Two joints of a palletizing robot need the same end cover, so 400 a year. Fitters open it at customers' sites to reach the electronics.

Datum: the joint's axis on the housing's rim. The rim's outline is a half circle of radius 100 mm on the +x side. From there straight sides run to x −66 and 45° facets to a back at x −118, 96 wide and crowned by 1.3; the corners are rounded by 50 and 25. The rim is 13 wide all round.

M4 threads stand at radius 93.5, ±35°, and at radius 110.9, ±135°. Eight cooling grooves, 6 wide, 12 apart and cut in to x −113, run up the back to the rim. Tied cables stand about 3 mm above the rim inside.

The joint must meet IP54. One cover lies level on top, where water collects, and both get knocked.

A shallow lid of this outline is milled from 6061 plate, which needs no tool of its own. It is 10 mm high and hollowed to a 2.5 mm skin, which leaves 7.5 mm above the rim for the cables.

A lip 2 mm deep drops into the housing with 0.2 mm of play and locates the cover while the fitter starts the screws. Round it runs a groove 1 mm deep for a foam gasket 1.5 mm thick. When the cover bears on the rim the foam is squeezed by a third, however hard the screws are tightened. The groove lies inboard of the screws, so their holes need no seal.

The M4 heads sit 6 mm down in notches that are open to the side. Closed counterbores would hold water on the level cover. The eight cooling grooves continue through the cover's edge, as a plain edge would cap them. The upper edge is rounded by 6 mm.

CAD program (CadQuery, mm):

```python
"""Cover 50. A drum's flat end cover. It bears on the housing at z = 0, and a lip locates it in the opening."""

import math
import cadquery as cq


class Large:
    """One joint size. z runs from the output face to the cover, x toward the branch."""

    # drum
    r = 100
    cover = 10
    fins = 8
    fin_pitch = 12
    fin_gap = 6
    fin_depth = 5
    cover_m = 4
    # walls
    rim = 13
    cover_skin = 2.5


COVER_SEAM = 0.8
BACK, BACK_HALF, FACET_X = 1.18, 0.48, 0.66  # the drum's finned back, in radii
DRAFT = 1.5
CLEAR = {3: 3.4, 4: 4.5, 5: 5.5, 6: 6.6, 8: 9, 12: 13.5, 16: 17.5}


def tan(angle):
    return math.tan(math.radians(angle))


def polar(r, angle):
    return r * math.cos(math.radians(angle)), r * math.sin(math.radians(angle))


def drum_block(size, z, height, inset=0):
    """A block of the drum's section: round toward the branch; opposite, two facets and a back that is crowned by the draft."""
    r = size.r - inset
    slide = inset * tan(22.5)
    shoulder, back = (-FACET_X * size.r + slide, r), (-BACK * size.r + inset, BACK_HALF * size.r - slide)
    crown = (back[0] - back[1] * tan(DRAFT), 0)
    return (
        cq.Workplane("XY", origin=(0, 0, z))
        .moveTo(0, -r)
        .threePointArc((r, 0), (0, r))
        .lineTo(*shoulder)
        .lineTo(*back)
        .lineTo(*crown)
        .lineTo(back[0], -back[1])
        .lineTo(shoulder[0], -r)
        .close()
        .extrude(height)
        .edges("|Z")
        .filter(lambda e: abs(e.Center().x - shoulder[0]) < 1e-4)
        .fillet(size.r / 2 - inset)
        .edges("|Z")
        .filter(lambda e: abs(e.Center().x - back[0]) < 1e-4)
        .fillet(max(size.r / 4 - inset, 9))
    )


def fin_grooves(size, height, corner_r):
    """The grooves between the fins."""
    return (
        cq.Workplane("XY")
        .center(-BACK * size.r, 0)
        .rarray(1, size.fin_pitch, 1, size.fins)
        .rect(2 * size.fin_depth, size.fin_gap)
        .extrude(height)
        .edges("|Z")
        .fillet(corner_r)
    )


def cover_edges(size):
    """Radius and angle of the cover's edge outside each screw."""
    facet = (1 + FACET_X) * size.r / math.sqrt(2)
    return [(r, side * angle) for r, angle in ((size.r, 35), (facet, 135)) for side in (-1, 1)]


def cover_screws(size):
    return [polar(r - size.rim / 2, angle) for r, angle in cover_edges(size)]


COVER_LIP, COVER_SEAT = 2, 4
LIP_PLAY, LIP_W, GROOVE_R = 0.2, 2, 1.5
GASKET_W = 2.5
GASKET_GROOVE = 1


def cover_round(size):
    return 6 if size.cover > 8 else 5


def gasket_ring(size):
    """Round the cover's lip, inboard of its screws."""
    outer = drum_block(size, 0, GASKET_GROOVE, size.rim + LIP_PLAY - GASKET_W)
    return outer.cut(drum_block(size, 0, GASKET_GROOVE, size.rim + LIP_PLAY))


size = Large

top = size.cover
cover = (
    drum_block(size, COVER_SEAM, top - COVER_SEAM)
    .faces(">Z")
    .edges()
    .fillet(cover_round(size))
    .union(drum_block(size, 0, COVER_SEAM, COVER_SEAM))
    .union(drum_block(size, -COVER_LIP, COVER_LIP, size.rim + LIP_PLAY))
    .cut(gasket_ring(size))
    .cut(drum_block(size, -size.cover_skin - COVER_LIP, top + COVER_LIP, size.rim + LIP_W))
    .cut(fin_grooves(size, top, GROOVE_R))
    .cut(cq.Workplane("XY").pushPoints(cover_screws(size)).circle(CLEAR[size.cover_m] / 2).extrude(top))
)

# Each screw's head lies in a notch that is open to the side: from the screw to the cover's edge.
for r, angle in cover_edges(size):
    notch = (
        cq.Workplane("XY", origin=(0, 0, COVER_SEAT))
        .moveTo(*polar(r, angle))
        .slot2D(size.rim + 2 * size.cover_m, 2 * size.cover_m, angle)
        .extrude(top)
    )
    cover = cover.cut(notch)

result = cover
```
